A rocker and a gear wheel, stacked, swing through 90 degrees on this shaft to turn a gripped door. The datum is the rocker's rear face. Ahead of it lie the rocker, 12 mm thick with a 30.4 mm bore, and the wheel's web, from 12 to 28 mm with a 30 mm bore. Both have six 9 mm holes on a 58 mm circle and, on the same circle midway between two of them, one 8 mm dowel hole. Behind it, two flanged bushes of 30 mm bore have their outer faces at 12 and 76 mm; air tubes pass 12 mm further back. If the drive jams, the teeth push with 7 kN sideways and 2.5 kN down at 32.5 mm ahead, and the cylinder with 3.5 kN down at 6 mm ahead. The yearly number is 20.

Both loads hang in front of the bushes, so bending at the front bush, about 20 mm behind the datum, decides the steel. Sideways it is 7 × 52.5 = 368 N m and downward about 222, together 430 N m. On a 30 mm journal that is some 160 MPa, which quenched and tempered 42CrMo4 takes easily.

The journal is 29.96 mm, for 0.04 mm of play. A flange 78 mm across and 12 mm thick fills the gap between rocker and front bush, and takes six M8 threads through its full thickness. Its dowel hole is 7.97 mm, so that the pin stays pressed in and fixes the gears' timing.

In front, a pilot 26 mm long passes through the rocker and centres the wheel. Behind the rear bush a circlip groove starts with 0.2 mm of end play, and the shaft ends 4.5 mm past the bush. It is turned in two set-ups.

The part in CadQuery (millimetres):

```python
"""Rocker shaft."""

import cadquery as cq

ROCKER_CLIP_GROOVE, ROCKER_CLIP_SLOT = 28.6, 1.6
ROCKER_BUSH_BORE, ROCKER_BUSH_T = 30, 2
DOWEL_SEAT = 7.97
DOWEL_ANGLE = 90
WHEEL_SCREWS = 6
ROCKER_HUB_D = 78
ROCKER_PCD = 58
ROCKER_M = 8
ROCKER_FLANGE_T = 12
ROCKER_PILOT_L = 26
SLEEVE_L = 60
JOURNAL_PLAY = 0.04
ROCKER_GROOVE_AT = ROCKER_FLANGE_T + SLEEVE_L + 2 * ROCKER_BUSH_T + 0.2


def groove_profile(d, groove, slot, at):
    """A circlip groove that begins at z = at."""
    return [(d / 2, at), (groove / 2, at), (groove / 2, at + slot), (d / 2, at + slot)]


JOURNAL_D, JOURNAL_END = ROCKER_BUSH_BORE - JOURNAL_PLAY, ROCKER_GROOVE_AT + ROCKER_CLIP_SLOT + 2.7

r, flange = JOURNAL_D / 2, ROCKER_HUB_D / 2
shaft = (
    cq.Workplane("XZ")
    .polyline([
        (0, -JOURNAL_END), (r - 0.5, -JOURNAL_END), (r, 0.5 - JOURNAL_END),
        *groove_profile(JOURNAL_D, ROCKER_CLIP_GROOVE, ROCKER_CLIP_SLOT, -ROCKER_GROOVE_AT - ROCKER_CLIP_SLOT),
        (r, -ROCKER_FLANGE_T), (flange - 0.5, -ROCKER_FLANGE_T), (flange, 0.5 - ROCKER_FLANGE_T),
        (flange, -0.5), (flange - 0.5, 0),
        (r, 0), (r, ROCKER_PILOT_L - 1), (r - 1, ROCKER_PILOT_L), (0, ROCKER_PILOT_L),
    ])
    .close()
    .revolve(360, (0, 0), (0, 1))
)
shaft = (
    shaft.copyWorkplane(cq.Workplane("XY"))
    .polarArray(ROCKER_PCD / 2, 0, 360, WHEEL_SCREWS)
    .circle(ROCKER_M / 2)
    .cutBlind(-ROCKER_FLANGE_T)
)
shaft = (
    shaft.copyWorkplane(cq.Workplane("XY"))
    .polarArray(ROCKER_PCD / 2, DOWEL_ANGLE, 360, 1)
    .circle(DOWEL_SEAT / 2)
    .cutBlind(-ROCKER_FLANGE_T)
)

result = shaft
```
